Design the piece that guides the float's rod in the oil gauge of a sealed transformer. The gauge is an upright tube that also leads to a relief valve, so oil and gas must get past.

Heights count from the tube's top end, upward:

- The tube's bore is 38 mm, widened to 42 mm over the top 4 mm. A rubber ring, 38 mm inside, is pressed on the tube's end from above.
- The rod is 4 mm thick and slides 36 mm.
- An indicator 30 mm across rests on the guide at -22 when the oil is low. Its floor has five 7 mm holes on an 18 mm circle.
- The float's top, a flat 8 mm across, stops against the guide at -26 when the oil is high. Below the flat the float widens at 45° to 28 mm. It must not shut off the flow.
- The valve's bore is 28 mm, or 616 mm2; come as near to that as the room allows.
- Hot mineral oil; the float lifts with well under 1 N. 300 a year.

A float this weak needs low friction, so I turn the guide from acetal, which slides well on metal and stands hot oil.

It is a cup that hangs in the tube. Its rim, 41.4 mm across and 4 mm thick, sits in the widened end, where the rubber ring holds it down. The body is 37.4 mm across, 0.3 mm clear all round. Its 2 mm wall leaves 1.7 mm round the indicator.

The floor is 4 mm thick and lies between the two stops. Its middle hole is 4.3 mm for the 4 mm rod.

Five 11 mm ports surround it on a 22 mm circle. They start 5.5 mm from the axis, outside the 4 mm radius of the float's flat, and the float slopes away below them, so a raised float leaves them open. Together they give 475 mm2. That is about three quarters of the valve's bore, but only 1.9 mm of floor remains between neighbouring ports.

A resting indicator covers the ports out to 15 mm from the axis, and leaves 46 mm2 of them open at its rim. Its own holes add 192 mm2 at most, and less where they stand over the floor between the ports. A stronger flow lifts it: float, rod and indicator together weigh under 1 N, and at least 237 mm2 of the indicator's floor lies over the ports, so about 4 kPa is enough.

CAD program (CadQuery, mm):

```python
"""Float guide. A cup that hangs in the tube: it guides the rod, stops float and indicator, and lets gas by.

Heights here count from the top of the transformer's cover; the tube's top end lies at 231.
"""

import cadquery as cq

GAUGE_BORE = 38
TUBE_TOP = 231
GUIDE_Z, GUIDE_T, GUIDE_LIP, GUIDE_PLAY, GUIDE_BORE = 205, 4, 2, 0.3, 4.3
GUIDE_PORTS, GUIDE_PORT_D, GUIDE_PORT_CIRCLE = 5, 11, 22
INDICATOR_Z = GUIDE_Z + GUIDE_T
EDGE = 0.5


def level(z):
    """A level workplane at height z."""
    return cq.Workplane("XY", origin=(0, 0, z))


r, hole, lip = GAUGE_BORE / 2 - GUIDE_PLAY, GUIDE_BORE / 2, TUBE_TOP - GUIDE_T

result = (
    level(GUIDE_Z).circle(r).extrude(TUBE_TOP - GUIDE_Z)
    .faces("<Z").edges().chamfer(EDGE)
    .union(level(lip).circle(r + GUIDE_LIP).extrude(GUIDE_T))
    .cut(level(INDICATOR_Z).circle(r - GUIDE_LIP).extrude(TUBE_TOP - INDICATOR_Z))
    .cut(level(GUIDE_Z).circle(hole).extrude(GUIDE_T))
    .cut(
        level(GUIDE_Z)
        .polarArray(GUIDE_PORT_CIRCLE / 2, 0, 360, GUIDE_PORTS)
        .circle(GUIDE_PORT_D / 2)
        .extrude(GUIDE_T)
    )
)
```
